Keep fingers out from between a conveyor's drive drum and its belt, on one half of the drum's length.

- Datum: drum axis, x toward the conveyor's inside, z up, y from the drum's middle to its end.
- Drum: 82 mm diameter, ending at y 65. A frame wall stands at y 67.5.
- The lower belt runs onto the drum with its inner face at z −41. Above, a fixed sheet has its underside at z 36.5; it bends down into the frame wall with an inside radius of 6 mm.
- Each end of the drum is set separately along x. The drum's bearings, 162 mm apart, let the two ends differ by up to 4 mm. A steel bar moves with this end; its end face is at x 46, from y 59.5 to 67.5 and 25 mm high about z 0. The part is carried by that bar alone.
- The other half has its own guard.
- A hand may push with 50 N. Wood dust.
- 200 a year.

A guard fixed to the frame would lose its gap whenever the drum is set. This one is welded to the moving bar, so its gap to its end of the drum stays. Toward the drum's middle the gap changes by about half of what the two ends differ. At the 4 mm that the bearings allow, 4 × 79/162 = 1.95 of the 2 mm would be gone and the drum could rub, so the ends must be set within 2 mm of each other, which leaves 1 mm.

It is a channel of 3 mm S235, cut and bent, open toward the drum. Its back lies from x 43 to 46 and meets the bar's end. The lower flange has its outer face at z −39, 2 mm from the belt, and the upper one at z 34, 2.5 mm under the sheet. The flanges end at x 23.5 and 29.8, where their inner corners are 2 mm from the drum. They fill the wedge in which a finger would be caught.

The piece is 63 mm long, from y 2 to 65. It leaves 2.5 mm to the wall, 1 mm to the bend between wall and sheet, and 2 mm to the drum's middle, so the two halves can be set apart without touching.

It hangs from one end, and 50 N at the far end puts about 3 N m on the weld. The flanges, 16 and 22 mm deep, stiffen it. It is zinc plated after welding.

The part in FreeCAD (millimetres):

```python
"""Drive nip guard."""

import math
import FreeCAD as App
import Part
from FreeCAD import Vector

DRUM_D = 82
DRUM_NIP_T, DRUM_NIP_GAP = 3, 2  # finger guards inside the belt's loop, and their gap to belt and drum
DRUM_NIP_R, DRUM_NIP_Z = DRUM_D / 2 + DRUM_NIP_GAP, DRUM_D / 2 - DRUM_NIP_GAP
DRUM_NIP_BACK = DRUM_NIP_R + DRUM_NIP_T
DRIVE_NIP_W, DRIVE_NIP_TOP = 63, 34  # a half on each take-up, under the bed's top


def nip_tip(z):
    """Where the flange ends whose outer face lies z from the drum's axis."""
    return math.sqrt(DRUM_NIP_R ** 2 - (z - DRUM_NIP_T) ** 2)


def nip_channel(top, width):
    """A channel that opens toward the drum at the origin; its flanges fill the wedges between drum and belt."""
    t, bottom = DRUM_NIP_T, -DRUM_NIP_Z
    points = [
        (nip_tip(top), top),
        (DRUM_NIP_BACK, top),
        (DRUM_NIP_BACK, bottom),
        (nip_tip(DRUM_NIP_Z), bottom),
        (nip_tip(DRUM_NIP_Z), bottom + t),
        (DRUM_NIP_R, bottom + t),
        (DRUM_NIP_R, top - t),
        (nip_tip(top), top - t),
    ]
    section = Part.makePolygon([Vector(x, y, -width / 2) for x, y in points + points[:1]])
    channel = Part.Face(section).extrude(Vector(0, 0, width))

    # bends, outside and inside
    for x, radius in ((DRUM_NIP_BACK, 2 * t), (DRUM_NIP_R, t)):
        corners = [e for e in channel.Edges
                   if abs(e.CenterOfMass.x - x) < 1e-4 and abs(e.CenterOfMass.z) < 1e-4]
        channel = channel.makeFillet(radius, corners)
    return channel


def make_drive_nip_guard():
    """Welded to the end of a nut bar, so it keeps its gap to its end of the drum.

    Here y points up and z runs along the drum, from the guard's middle, which lies 33.5 from the drum's middle.
    """
    return nip_channel(DRIVE_NIP_TOP, DRIVE_NIP_W)


result = make_drive_nip_guard()
Part.show(result)
```
